A brush roller in a pool cleaner is driven by a T10 timing belt, 16 mm wide. Design the toothed wheel on the roller's axle. The driving wheel has 20 teeth and turns at 24 rpm; the roller must turn at 32 rpm.

Distances run outward from the roller bearing's outer face. The belt occupies 6 to 22 mm. The axle is 8 mm across, with two flats from 2 to 22.2 mm. On these flats sits a stainless hub, a 13 mm hexagon from 6.5 to 22.5 mm. The bearing's inner ring is 12.5 mm across and must set the wheel's position. The fixed wall that holds the bearing reaches out to 3 mm, with an 18 mm hole round the axle. A separate disc closes the outer end at 22.5 mm, with a 37.6 mm pilot reaching 2 mm inward.

A jammed roller puts 4.9 N m on the wheel. It runs in sandy pool water, without grease. Yearly need: 40,000.

The speeds fix the count: 20 x 24 / 32 = 15 teeth. By the T10 standard the tips are then 45.9 mm across in the belt's middle.

Acetal suits wet running without grease, and injection moulding forms the teeth directly. The wheel is moulded round the steel hub, whose hexagon carries the 4.9 N m into the plastic over a far larger face than the axle's flats could. At least 2 mm of acetal surrounds its corners.

The inner flange, 52 mm across, is part of the wheel. The outer one has to be the separate disc, so that the teeth can draw out of the mould and the belt can slip on. The grooves are 2.7 mm deep for teeth of 2.5 mm.

Behind the teeth the wheel is hollow, with a thin rim and five ribs, so that it cools evenly. A neck 12.2 mm across reaches back and touches only the bearing's inner ring.

CAD program (CadQuery, mm):

```python
"""Roller pulley. z runs outward along the axle; the bearing's outer face, from which the brief measures, lies at z = 179."""

import math
import cadquery as cq

DRAFT = 1
FINE_DRAFT = 0.65
RIB_R = 0.9
AXLE_D = 8
HUB_X = 185.5
ROLLER_HUB = (13, 16)
WEB_X = (179, 182)
PITCH = 10
BELT_W = 16
BELT_TOOTH = (2.65, 1.74, 2.5)
TIP_UNDER = 1.85  # DIN 7721 T10: in the belt's middle, a pulley's tip diameter is so much under its pitch diameter
BELT_LAND = TIP_UNDER / 2
ROLLER_TEETH = 15
PULLEY_X = (183, 201.5)
PULLEY_FLANGE = 2
GROOVE_R = 0.6


def tan(degrees):
    return math.tan(math.radians(degrees))


def boss(d, start, end, draft=DRAFT):
    """A round post along z, d across at start and drawing in toward end."""
    h = abs(end - start)
    way = cq.Vector(0, 0, math.copysign(1, end - start))
    return cq.Workplane(obj=cq.Solid.makeCone(d / 2, d / 2 - h * tan(draft), h, cq.Vector(0, 0, start), way))


def hub_room(hub, start):
    """A steel hub's hexagon; two of its flats face x, like those of its bore."""
    return (
        cq.Workplane("XY", origin=(0, 0, start))
        .polygon(6, hub[0] / math.cos(math.radians(30)))
        .extrude(hub[1])
        .rotate((0, 0, 0), (0, 0, 1), 30)
    )


def pitch_r(teeth):
    return teeth * PITCH / (2 * math.pi)


def tip_r(teeth):
    """The teeth's tips at the flange, from where they draw in."""
    return pitch_r(teeth) - BELT_LAND + BELT_W / 2 * tan(FINE_DRAFT)


teeth = ROLLER_TEETH
d = AXLE_D
hub = ROLLER_HUB
neck = WEB_X[0]

(start, end), r = PULLEY_X, tip_r(teeth)
face, depth = start + PULLEY_FLANGE - 0.2, BELT_TOOTH[2] + 0.2

# toothed rim
part = boss(2 * r, face, end, draft=FINE_DRAFT)
profile = (
    cq.Sketch()
    .polygon([(r - depth, -1.95), (r + 1, -3.55), (r + 1, 3.55), (r - depth, 1.95), (r - depth, -1.95)])
    .vertices()
    .fillet(GROOVE_R)
)
groove = cq.Workplane("XY", origin=(0, 0, face)).placeSketch(profile).extrude(end - face, taper=-FINE_DRAFT)
for k in range(teeth):
    part = part.cut(groove.rotate((0, 0, 0), (0, 0, 1), 360 / teeth * k))
part = part.cut(boss(2 * (r - depth - 1.5), face, end, draft=-FINE_DRAFT))

# flange, hub and neck
flange = cq.Workplane("XY", origin=(0, 0, start)).circle(r + 3.1).extrude(face - start)
part = (
    part.union(flange)
    .union(boss(hub[0] + 6.5, face, HUB_X + hub[1], draft=FINE_DRAFT))
    .union(boss(d + 4.2, start, neck))
)

# ribs
rib = (
    cq.Workplane("XY", origin=(0, 0, face))
    .center((r - depth + 4) / 2, 0)
    .rect(r - depth - 5, 1.8)
    .extrude(end - 3 - face, taper=FINE_DRAFT)
)
for k in range(5):
    part = part.union(rib.rotate((0, 0, 0), (0, 0, 1), 72 * k))


def inside_corner(edge):
    """Whether the edge lies in a hollow corner at the ribs, the floor between them or the neck's root."""
    middle = edge.positionAt(0.5)
    return math.hypot(middle.x, middle.y) < r - depth - 1 and start - 0.1 < middle.z < end - 3.5


part = part.edges().filter(inside_corner).fillet(RIB_R)

# room for the steel hub and the axle
part = part.cut(hub_room(hub, HUB_X)).cut(boss(d + 0.3, HUB_X, neck, draft=-DRAFT))

result = part
```
